This piece is both the moving table of a slide and the barrel of its air cylinder. Heights are from the frame's underside, widths from centre, in mm.

The cylinder: 40 bore, axis 63 high, 326 free length at 8 bar, closed by a plug (48 across, 14 deep) in front and a gland (8 deep) behind. G1/8 ports on the left.

Below: two rails with tops at 31 and backs 8 out, each on six M6 screws 15 out at 57 pitch. The frame's rib, top at 26, runs between them.

On top, at 92: two rows of five M8, 79 apart at 70 pitch, a 16 x 2 key, 6 mm pins. Payload 24 kg.

On the right, 39.5 out: a 16 mm absorber at 45.5 and a 13 mm hexagon at 67.

Side threads, from mid-length and by height: on the right M4 for a sensor splitter (±10, 43.5) and two lead clips (±72, 45), on the left M4 for hose clips (±105, 71), on both M5 for a drag chain (±42, 45).

End caps, each seen facing its end, right positive: M6 at (±27, 76), M5 at (0, 33), dowel at (21, 39).

300 a year.

The section is constant, so I extrude it hollow. It weighs about 2.9 kg over 348 mm, where a solid block would weigh 5.6 kg, and 104 m a year carry the die. The length is the free bore plus plug and gland.

Below the table the body is waisted to 61, which clears the absorber by 1 and still leaves 10.5 of wall beside the bore. The upper left wall is 3 thicker, to give the ports enough thread.

Above the bore there are 7 under the keyway, and the pin holes are 4 deep, so 3 remain. The thinnest place round the 40 bore is the floor of the port holes, with 2: 0.8 x 20 / 2 = 8 MPa.

A tongue between the rails locates their backs and stays 1 above the rib. A land 100 long in its middle comes down to 0.2, so the carriage can rest there until the rollers are in.

The barrel is bored true to the rail seats, then honed and anodised as the running face.

The model, in CadQuery:

```python
"""Carriage. Table and cylinder barrel in one."""

import math
import cadquery as cq

HEIGHT = 90
KEYWAY_W, KEYWAY_DEEP = 16, 2  # in the table
ROW_X = 39.5  # mounting threads, stops and switches
MOUNT_THREAD = 8
CENTRING_D = 6  # H7
EDGE = 0.5  # broken edges and lead-ins
PITCH = {4: 0.7, 5: 0.8, 6: 1, 8: 1.25}
SCREW = 6  # caps and rails
DOWEL_D = 5
DOWEL_HOLE = 11
DOWEL_SEAT = DOWEL_D - 0.02
RAIL_W, RAIL_TOP = 17.5, 31
RAIL_BACK_X = 46
RAIL_GAP = 3  # between a long and a short rail
TRACK_X = RAIL_BACK_X - RAIL_W - RAIL_GAP / 2
TONGUE_X = TRACK_X - RAIL_GAP / 2 - RAIL_W
RAIL_PITCH, RAIL_HOLE = 57, 10.5  # screws: apart, and from the rail's face
SHORT_RAIL_SCREWS = 6
SHORT_RAIL_TAP = 11
SMALL_SCREW, SMALL_TAP = 4, 9.5
RIB_W, RIB_Z = 2 * SCREW, 26  # the frame's rib: width under its bevels, and top
PROFILE_R = 1  # corners left as extruded
CHAIN_SCREW, CHAIN_TAP, CHAIN_PITCH, CHAIN_Z = 5, 10, 84, 45  # both sides of base and carriage are tapped for the ends of the host's drag chain
BODY_L = 348
TABLE_W, TABLE_Z = 92, HEIGHT + KEYWAY_DEEP
TABLE_PITCH, TABLE_HOLES = 70, 5
TABLE_CENTRING_DEEP = 4  # leaves 3 over the bore
TABLE_UNDER_Z, WAIST_X, BELLY_Z, RECESS_R = 76, 30.5, 33, 6
TONGUE_Z = RIB_Z + 1  # stays clear of the rib when warmth bows base and carriage against their steel rails
REST_L, REST_Z = 100, RIB_Z + 0.2  # a land amid the tongue: until the cages are in, the carriage rests on the rib with its grooves nearly in line
PAD_X, PAD_Z = 33.5, 54  # a thicker wall along the left side, for the ports
AXIS_Z = 63
BORE_D, BORE_LEAD = 40, 1
PORT_D = 9.728
PORT_CORE = 8.8
PORT_SPOT_D, PORT_SPOT, PORT_TAP, PORT_DRILL, PORT_WAY_D = 16, 0.5, 9.6, 11, 4  # 7.8 of full thread, where ISO 16030 asks 7.4
HOSE_CLIP_Y, HOSE_CLIP_Z = 105, 71  # M4 threads for the host's hose clips
PORT_YS = (20 - BODY_L / 2, BODY_L / 2 - 11)
CAP_SCREWS = [(-27, 76), (27, 76)]
CAP_LOW_SCREW, CAP_LOW_AT = 5, (0, 33)
CAP_TAP, CAP_LOW_TAP = 15.5, 11.5
CAP_DOWEL_AT = (21, 39)
END_PLAY = 0.2  # of plug and gland, so that each cap seats on the carriage
PLUG_D = 48
PLUG_IN = 14
PLUG_SEAT = PLUG_IN + END_PLAY
SPLITTER_SCREW_Y = 10
SPLITTER_SCREW_Z = 43.5
CLIP_Y = 72
CLIP_Z = 36.5
CLIP_REACH = 8.5
UP, DOWN, FRONT, REAR, LEFT, RIGHT = (0, 0, 1), (0, 0, -1), (0, -1, 0), (0, 1, 0), (-1, 0, 0), (1, 0, 0)
SIDES = (-1, 1)


def row(count, pitch):
    """Evenly spaced places about zero."""
    return [(k - (count - 1) / 2) * pitch for k in range(count)]


def pair(x, *heights):
    return [(side * x, z) for z in heights for side in SIDES]


def facing(way, x, y, z):
    """A workplane whose z points that way; where that is level, its y points up."""
    across = cq.Vector(1, 0, 0) if way in (UP, DOWN) else cq.Vector(UP).cross(cq.Vector(way))
    return cq.Workplane(cq.Plane(origin=(x, y, z), xDir=across, normal=way))


SHORT_RAIL_YS = row(SHORT_RAIL_SCREWS, RAIL_PITCH)
SHORT_SCREW_X = TRACK_X - RAIL_GAP / 2 - RAIL_HOLE
TABLE_YS = row(TABLE_HOLES, TABLE_PITCH)
CHAIN_YS = row(2, CHAIN_PITCH)


def drilled(body, place, points, d, depth):
    return body.copyWorkplane(place).pushPoints(points).hole(d, depth)


def tapped(body, place, points, d, depth):
    """Blind threads, with two pitches of core hole under them."""
    body = drilled(body, place, points, d, depth)
    return drilled(body, place, points, d - PITCH[d], depth + 2 * PITCH[d])


def corners_at(points):
    """Picks the profile's corners at these places, on either side."""
    return lambda e: any(math.dist((abs(e.Center().x), e.Center().z), p) < 1e-4 for p in points)


SEAT_X = TONGUE_X + RAIL_W
RECESS_CORNER = (WAIST_X, TABLE_UNDER_Z)
PORT_PAD = [(WAIST_X, PAD_Z), (PAD_X, PAD_Z), (PAD_X, TABLE_UNDER_Z)]
LOWER_HALF = [(TONGUE_X, TONGUE_Z), (TONGUE_X, RAIL_TOP), (SEAT_X, RAIL_TOP), (SEAT_X, BELLY_Z), (WAIST_X, BELLY_Z)]
TABLE_HALF = [(TABLE_W / 2, TABLE_UNDER_Z), (TABLE_W / 2, TABLE_Z), (KEYWAY_W / 2, TABLE_Z), (KEYWAY_W / 2, HEIGHT)]
RIGHT_HALF = LOWER_HALF + [RECESS_CORNER] + TABLE_HALF
LEFT_HALF = [(-x, z) for x, z in LOWER_HALF + PORT_PAD + TABLE_HALF]
CARRIAGE_ROUNDS = [(WAIST_X, BELLY_Z), (TABLE_W / 2, TABLE_UNDER_Z), *PORT_PAD]
WAIST_SCREWS = pair(SPLITTER_SCREW_Y, SPLITTER_SCREW_Z) + pair(CLIP_Y, CLIP_Z + CLIP_REACH)

carriage = (
    cq.Workplane("XZ")
    .polyline(RIGHT_HALF + LEFT_HALF[::-1])
    .close()
    .extrude(BODY_L / 2, both=True)
)
carriage = carriage.edges("|Y").filter(corners_at(CARRIAGE_ROUNDS)).fillet(PROFILE_R)
carriage = carriage.edges("|Y").filter(corners_at([RECESS_CORNER])).fillet(RECESS_R)
carriage = carriage.edges("|Y").filter(corners_at([(TABLE_W / 2, TABLE_Z), (TONGUE_X, TONGUE_Z)])).chamfer(EDGE)
carriage = carriage.union(
    cq.Workplane("XY", origin=(0, 0, REST_Z)).box(RIB_W, REST_L, TONGUE_Z - REST_Z, centered=(True, True, False))
)

# table
carriage = drilled(carriage, facing(UP, 0, 0, TABLE_Z), [(side * ROW_X, y) for side in SIDES for y in TABLE_YS],
                   MOUNT_THREAD, TABLE_Z - TABLE_UNDER_Z)
carriage = drilled(carriage, facing(UP, 0, 0, HEIGHT), [(0, y) for y in TABLE_YS], CENTRING_D, TABLE_CENTRING_DEEP)

# short rails
carriage = tapped(carriage, facing(DOWN, 0, 0, RAIL_TOP), [(side * SHORT_SCREW_X, y) for side in SIDES for y in SHORT_RAIL_YS],
                  SCREW, SHORT_RAIL_TAP)

# bore, and the plug's seat in front
carriage = (
    carriage.copyWorkplane(facing(REAR, 0, BODY_L / 2, 0))
    .pushPoints([(0, AXIS_Z)])
    .cskHole(BORE_D, BORE_D + 2 * BORE_LEAD, 90)
)
carriage = (
    carriage.copyWorkplane(facing(FRONT, 0, -BODY_L / 2, 0))
    .pushPoints([(0, AXIS_Z)])
    .cskHole(PLUG_D, PLUG_D + 2 * BORE_LEAD, 90, PLUG_SEAT)
)

# caps
for way in (FRONT, REAR):
    end = facing(way, 0, way[1] * BODY_L / 2, 0)
    carriage = tapped(carriage, end, CAP_SCREWS, SCREW, CAP_TAP)
    carriage = tapped(carriage, end, [CAP_LOW_AT], CAP_LOW_SCREW, CAP_LOW_TAP)
    carriage = drilled(carriage, end, [CAP_DOWEL_AT], DOWEL_SEAT, DOWEL_HOLE)

# ports; seen from the left, y runs backwards
pad = facing(LEFT, -PAD_X, 0, 0)
for d, depth in [
    (PORT_SPOT_D, PORT_SPOT),
    (PORT_D, PORT_SPOT + PORT_TAP),
    (PORT_CORE, PORT_SPOT + PORT_DRILL),
    (PORT_WAY_D, PAD_X),
]:
    carriage = drilled(carriage, pad, [(-y, AXIS_Z) for y in PORT_YS], d, depth)

# threads in the sides
carriage = tapped(carriage, facing(RIGHT, WAIST_X, 0, 0), WAIST_SCREWS, SMALL_SCREW, SMALL_TAP)
carriage = tapped(carriage, pad, pair(HOSE_CLIP_Y, HOSE_CLIP_Z), SMALL_SCREW, SMALL_TAP)
for way in (LEFT, RIGHT):
    carriage = tapped(carriage, facing(way, way[0] * WAIST_X, 0, 0), [(y, CHAIN_Z) for y in CHAIN_YS], CHAIN_SCREW, CHAIN_TAP)

result = carriage
```
